Some thirty thin cables climb a robot's tower beside its aluminium post. Left loose they would rattle, rub and hang on their plugs. Seven holders per robot, four behind the post and three in front, keep them in their lanes.
- Datum: the middle of the post's face, which is 40 mm wide. "Right" is toward the cameras.
- Network cables, 4 mm: 35 to 50 mm right, 18 mm out.
- USB cables, 4 mm: 25 to 45 mm right, 70 mm out. At one holder behind the post, the lane 25 mm right carries the USB hub's supply lead, which is only 3.5 mm.
- Fan and antenna leads, 2.5 mm: in a slanting row from 18 mm left, 46 out, to 12 mm left, 53 out.
- In front only, mirrored: light leads, 3 mm, 8 mm right, 28 to 38 mm out.
- The cover's inside is 79 mm out.
- Cables must go in sideways, with their plugs on.
- 2,100 a year.

Plugged cables can't be threaded through holes, so every lane becomes a slot with an open end. Rubber grips without clips or ties: each slot is 0.4 mm narrower than its cable, 3.6 mm for network and USB, 2.6 for the light leads and 2.1 for the thinnest. Bare, the hub's supply lead would not be gripped: at 3.5 mm it has 0.1 mm of play in the 3.6 mm USB slot. So I ask the harness's designer for a shrink sleeve on it, 40 mm long, put on before the plugs. It makes the lead 4 mm thick where it passes the comb, and the slot then grips it by 0.4 mm like the others. The model still lacks this sleeve.

I cut the comb by laser from 10 mm EPDM sheet. Its arms reach just past the lanes and end 76 mm out, 3 mm short of the cover. The sheet's thickness also gives the glue something to hold: the edge against the post is 35 x 10 mm.

In front only the light leads need holding, so I put their slot into the same outline. The comb is simply turned over for the front, and one shape covers all seven places. Of a robot's 28 slots 13 stay empty, which costs a little rubber and cutting.

CAD program (OpenSCAD, mm):

```openscad
/*
Tower comb. Bonded to the spine (the post), it holds the network, USB and corner lanes; turned over, it holds the lights' lane.
The middle of the post's face lies at x = 165, y = 40; x runs to the right and y outward.
*/

$fn = 96;

eps = 0.01;
COMB_GRIP = 0.4;
TOWER_COMB_T = 10;
BAR_SOCKET_X = 8;  // from the middle of the spine
SPINE = [40, 80];
SPINE_X = 165;
SPINE_IN = SPINE_X - SPINE[0] / 2;
SPINE_OUT = SPINE_X + SPINE[0] / 2;
SWITCH_SOCKET_H = 18;  // from the spine's face
HUB_SOCKETS = 9;

// the first lanes behind the spine, and their pitch
NETWORK_X = 200;
USB_X = 190;
USB_Y = 110;
LANE = 5;
LED_LANE_Y = -78;
CORNER_LANES = [for (k = [0:2]) [147 + 3 * k, 86 + 3.5 * k]];

function usb_lane(k) = USB_X + LANE * min(k, HUB_SOCKETS - 1 - k);

root = SPINE[1] / 2;
network_tip = NETWORK_X + 3 * LANE + 4;
usb_tip = usb_lane(4) + 4;
network_y = root + SWITCH_SOCKET_H;
led_x = SPINE_X + BAR_SOCKET_X;
corner_x = CORNER_LANES[0][0];
corner_y = CORNER_LANES[0][1];
left = SPINE_IN + 2;
right = SPINE_OUT - 2;
back = USB_Y + 6;
corner_r = 1;

// A slot that grips a cable, open towards that point.
module comb_slot(start, towards, d) {
    way = towards - start;
    translate(start)
        rotate(atan2(way[1], way[0]))
            hull() {
                circle(d = d - COMB_GRIP);
                translate([60, 0]) circle(d = d - COMB_GRIP);
            }
}

// Rounds the outer and the inner corners.
module fillet_corners(r) {
    offset(r = -r) offset(delta = r)
        offset(r = r) offset(delta = -r)
            children();
}

module outline() {
    fillet_corners(corner_r)
        polygon([
            [left, root],
            [right, root],
            [network_tip, network_y - 8],
            [network_tip, network_y + 8],
            [NETWORK_X, network_y + 8],
            [NETWORK_X, back - 16],
            [usb_tip, back - 12],
            [usb_tip, back],
            [right, back],
            [right, corner_y],
            [corner_x + 19, corner_y],
            [corner_x + 5, corner_y + 16],
            [corner_x - 6, corner_y + 2],
            [left, corner_y - 12]
        ]);
}

linear_extrude(height = TOWER_COMB_T)
    difference() {
        outline();
        comb_slot([NETWORK_X, network_y], [network_tip, network_y], 4);
        comb_slot([USB_X, USB_Y], [usb_tip, USB_Y], 4);  // the hub's supply lead, 3.5, needs a sleeve of 4 here
        comb_slot(CORNER_LANES[0], CORNER_LANES[2], 2.5);
        comb_slot([led_x, -LED_LANE_Y - 2 * LANE], [led_x, back], 3);
    }
```
